Design one half of the two-part cover round a robot's upper arm; the other half meets it on the arm's middle plane and brings the screws. Heights are measured down from the shoulder's roll axis. The shoulder's cover ends at 107.5 mm as a near-round of 98 mm, and the upper arm turns under it. A metal web, 23.6 mm thick across the middle plane, has two through holes for M3 screws at 185 and 218 mm, 8 mm behind the arm's axis. The elbow axis lies 294 mm down and 18 mm ahead; round it the forearm's cover, of about 44 mm radius, folds forward by 135°. The forearm's front has a dish of 80 mm radius that takes the upper arm's edge in the fold; with the arm straight it is deepest 53 mm below the elbow axis and 15 mm ahead of it. The elbow is 114 mm wide. The cover takes only touch and light bumps. Both arms use the same half: 400 a year.

The screws come from the other half, so this one can stay free of visible holes. It gets two bosses that reach in to the web and hold M3 heat-set inserts. The screws then pull both halves onto metal, and the thin edges only meet, with 0.6 mm between them.

I mould it in PC-ABS with a 2.5 mm wall and paint it. The top is the same near-round as the shoulder's cover, 1.05 mm below it at the parting, so the seam stays narrow as the arm twists. Downward the section widens to about 107 mm and grows flatter, to lead into the elbow.

The lower hem follows the fold. In front it stops 52 mm above the elbow axis, 8 mm clear of the round of the forearm's cover. At the full 135° this edge dips into the forearm's dish with only about 1 mm left, so it must come no lower. Behind, where nothing swings up, it slopes lower and hides the joint. The mould opens sideways, and the walls lean by 1.5° for it. The top rim leans too, for a flat one would drag along the mould for 49 mm. It slopes down by 0.6° from the parting outward, so the seam under the shoulder's cover grows from 1.05 mm at the parting to 1.6 mm at the arm's side. I ask the other half's designer for the same slope, so that the seam is alike on both sides.

CAD program (CadQuery, mm):

```python
"""Upper arm shell."""

import math

import cadquery as cq

UPPER_ARM = 294
ELBOW_AHEAD = 18
UPPER_SEAM = 108
INSERT_LONG = {3: 4, 4: 6}
WALL = 2.5
SEAM = 0.3
UPPER_SKIN = [(UPPER_SEAM + 0.5, 49, -49, 49, 2.1), (180, 50, -49, 50, 2.1), (240, 53, -46, 47, 2.2), (274, 55, -44, 37, 2.4)]
UPPER_HEM = 52
UPPER_BOLTS, UPPER_NECK = [(8, -185), (8, -218)], 11.8
FAR = 900


def section(s, half, front, back, n, mid, slope):
    """The half outline at s below the shoulder. n: 2 an ellipse, 6 nearly square. It leans in from mid by slope, the draft."""
    y, wide, high = (front + back) / 2, (back - front) / 2, half - mid
    lean = min(slope * high, 0.6 * wide)
    fine = []
    for k in range(401):
        t = k * math.pi / 400
        rise = abs(math.sin(t)) ** (2 / n) if 0 < k < 400 else 0
        fine.append((mid + high * rise, y + (wide - lean * rise) * math.copysign(abs(math.cos(t)) ** (2 / n), math.cos(t))))
    run = [0]
    for a, b in zip(fine, fine[1:]):
        run.append(run[-1] + math.dist(a, b))
    points = [fine[0]]
    for k in range(1, 12):
        along = run[-1] * k / 12
        i = max(j for j, r in enumerate(run) if r <= along)
        f = (along - run[i]) / (run[i + 1] - run[i])
        points.append(tuple(a + (b - a) * f for a, b in zip(fine[i], fine[i + 1])))
    points.append(fine[-1])
    ways = [cq.Vector(sign * high, -lean, 0).normalized() * (run[-1] / 12) for sign in (1, -1)]
    return (
        cq.Workplane("XY", origin=(0, 0, -s))
        .spline(points, tangents=ways, parameters=list(range(13)), scale=False)
        .close()
        .val()
    )


def even(rows):
    """Rows at even steps, on curves that pass through the given ones and never overshoot them."""
    steps = [math.hypot(b[0] - a[0], max(abs(v - u) for u, v in zip(a[1:4], b[1:4]))) for a, b in zip(rows, rows[1:])]
    rates = [[(v - u) / h for u, v in zip(a, b)] for a, b, h in zip(rows, rows[1:], steps)]
    slopes = [rates[0], *([2 * p * q / (p + q) if p * q > 0 else 0 for p, q in zip(a, b)] for a, b in zip(rates, rates[1:])), rates[-1]]
    out, count = [], min(max(round(sum(steps) / 12), 10), 40)
    for i in range(count):
        s, k = i * sum(steps) / (count - 1), 0
        while k < len(steps) - 1 and s > steps[k]:
            s, k = s - steps[k], k + 1
        t, h = s / steps[k], steps[k]
        out.append([(1 + 2 * t) * (1 - t) ** 2 * a + t * (1 - t) ** 2 * h * p + t * t * (3 - 2 * t) * b + t * t * (t - 1) * h * q for a, b, p, q in zip(rows[k], rows[k + 1], slopes[k], slopes[k + 1])])
    return out


def neighbours(rows):
    return [(rows[max(k - 1, 0)], rows[min(k + 1, len(rows) - 1)]) for k in range(len(rows))]


def skin(rows, wall=0.0, draft=1.5):
    """A smooth half solid down the arm through rows (s, half, front, back, n); with wall, the room inside it."""
    mid = 0
    if wall:
        mid = -1
        rows = [
            (r[0], *(r[i] + sign * wall * math.hypot(1, (b[i] - a[i]) / (b[0] - a[0])) for i, sign in ((1, -1), (2, 1), (3, -1))), r[4])
            for r, (a, b) in zip(rows, neighbours(rows))
        ]
        rows[0] = (rows[0][0] - 1, *rows[0][1:])
        rows[-1] = (rows[-1][0] + 1, *rows[-1][1:])
    rows = even(rows)
    wires = []
    for r, (a, b) in zip(rows, neighbours(rows)):
        steep = min(math.hypot(1, max(abs(b[2] - a[2]), abs(b[3] - a[3])) / (b[0] - a[0])), 4)
        wires.append(section(*r, mid, math.tan(math.radians(draft)) * steep))
    return cq.Workplane(obj=cq.Solid.makeLoft(wires))


def insert_boss(m, length, draft=0.6):
    """A boss for a heat-set insert, with its tip at the origin."""
    seat_deep = INSERT_LONG[m] + 0.5
    lean = math.tan(math.radians(draft))
    deep = length + 1 - seat_deep
    boss = cq.Solid.makeCone(m + 1, m + 1 + length * lean, length)
    seat = cq.Solid.makeCylinder((m + 1) / 2, seat_deep + 1, cq.Vector(0, 0, -1))
    core = cq.Solid.makeCone((m + 1) / 2, (m + 1) / 2 - deep * lean, deep, cq.Vector(0, 0, seat_deep))
    return boss.cut(seat).cut(core)


# the top rim's draft; the hem has its own
top = -UPPER_SKIN[0][0] - 0.05
lean = 100 * math.tan(math.radians(0.6))
rim = (
    cq.Workplane("XZ")
    .polyline([(0, top), (-100, top - lean), (-100, -FAR + lean), (0, -FAR), (100, -FAR + lean), (100, top - lean)])
    .close()
    .extrude(FAR, both=True)
)

hem = (
    cq.Sketch()
    .polygon([(-60, 0), (-60, UPPER_HEM), (5, UPPER_HEM), (72, 12), (72, 0), (-60, 0)])
    .vertices(cq.selectors.NearestToPointSelector((5, UPPER_HEM, 0)))
    .fillet(60)
    .reset()
)
elbow = (
    cq.Workplane("YZ")
    .placeSketch(
        hem.moved(cq.Location((-ELBOW_AHEAD, -UPPER_ARM - 0.6, -2))),
        hem.moved(cq.Location((-ELBOW_AHEAD, -UPPER_ARM + 0.6, 68))),
    )
    .loft(ruled=True)
)

outer = skin(UPPER_SKIN).intersect(rim).cut(elbow)

boss = insert_boss(3, 55)
bosses = (
    cq.Workplane("YZ", origin=(UPPER_NECK, 0, 0))
    .pushPoints(UPPER_BOLTS)
    .eachpoint(lambda loc: boss.moved(loc), True)
)
room = skin(UPPER_SKIN, WALL).cut(bosses)

# all that lies behind the seam
behind = cq.Workplane("XY").box(2 * FAR, 4 * FAR, 4 * FAR).translate((SEAM - FAR, 0, 0))

result = outer.cut(room, clean=False).cut(behind, clean=False)
```
